A roller turns on this shaft, which itself stands still and ties two side rails together. All positions are from its middle.

The rails' inner faces are at ±188.5 mm. An M10 x 20 screw comes through each 3 mm rail into the shaft's end and is tightened to 35 Nm, so a spanner must hold the shaft meanwhile. The roller's ends are at ±182.5 mm, and the spanner has only the gap beyond them.

Two 6204 bearings, 20 mm in bore and 14 mm wide, have their inner faces at ±164.5 mm. The roller stops them from moving inward. The shaft must stop them from moving outward, without pinching them.

Each bearing brings up to 2.95 kN. 8,000 a year, in a damp shop.

The bearings sit 17 mm inside the rails, so the shaft bends with 2.95 kN x 17 mm = 50 Nm. At a bearing, where the screw's hole already hollows it, that is about 68 MPa. Plain S235 bright bar of 21 mm is ample.

It is sawn and turned to 377 mm, which sets the distance between the rails. The bearing seats are 19.99 mm, an easy fit for rings that stand still. A standard circlip groove, 19 mm in diameter and 1.3 mm wide, starts at 178.8 mm and holds each bearing from outside. The groove and the step at 164.2 mm leave at least 0.3 mm free on either side of the bearing, so length errors don't load it.

Each end is tapped M10, 20 mm deep, and the screw uses 17. Flats 17 mm across fill the 6 mm gap for a thin spanner. Blackening adds only about 1 µm, so the seats keep their size.

The part in build123d (millimetres):

```python
"""Axle."""

from build123d import *

EDGE = 0.5  # chamfer of turned edges
M8, M10, M12 = 8, 10, 12
PITCH = {M8: 1.25, M10: 1.5, M12: 1.75}  # ISO 261
ROLLER_L = 365
ROLLER_GAP = 6  # from shell to rail
BEARING_BORE = 20
BEARING_W = 14
SEAT_DEPTH = 18
JOURNAL_D = BEARING_BORE - 0.01  # g6 for the standing inner ring
AXLE_D, AXLE_FLATS, AXLE_THREAD, AXLE_DRILL, AXLE_FLOAT = 21, 17, 20, 25, 0.3
GROOVE_D = 19
GROOVE_W = 1.3
AXLE_L = ROLLER_L + 2 * ROLLER_GAP
BEARING_AT = ROLLER_L / 2 - SEAT_DEPTH  # from the roller's middle to the seat's shoulder
SHOULDER_AT = BEARING_AT - AXLE_FLOAT
CLIP_AT = BEARING_AT + BEARING_W + AXLE_FLOAT
UP = (Align.CENTER, Align.CENTER, Align.MIN)
DOWN = (Align.CENTER, Align.CENTER, Align.MAX)


def tube(diameter, wall, length, align=UP):
    with BuildPart() as stock:
        Cylinder(diameter / 2, length, align=align)
        Hole(diameter / 2 - wall)
    return stock.part


with BuildPart() as axle:
    Cylinder(AXLE_D / 2, SHOULDER_AT, align=UP)
    Cylinder(JOURNAL_D / 2, AXLE_L / 2, align=UP)  # shaft seat for bearing 6204
    chamfer(axle.edges().sort_by(Axis.Z)[-1], EDGE)
    with Locations((0, 0, CLIP_AT)):  # circlip groove
        add(tube(AXLE_D, (AXLE_D - GROOVE_D) / 2, GROOVE_W), mode=Mode.SUBTRACT)
    with Locations((0, 0, AXLE_L / 2)):
        Hole((M10 - PITCH[M10]) / 2, AXLE_DRILL)
        Hole(M10 / 2, AXLE_THREAD)
        with GridLocations(0, AXLE_FLATS + AXLE_D, 1, 2):  # spanner flats between shell and rail
            Box(AXLE_D, AXLE_D, ROLLER_GAP, align=DOWN, mode=Mode.SUBTRACT)
    mirror(about=Plane.XY)

result = axle.part
```
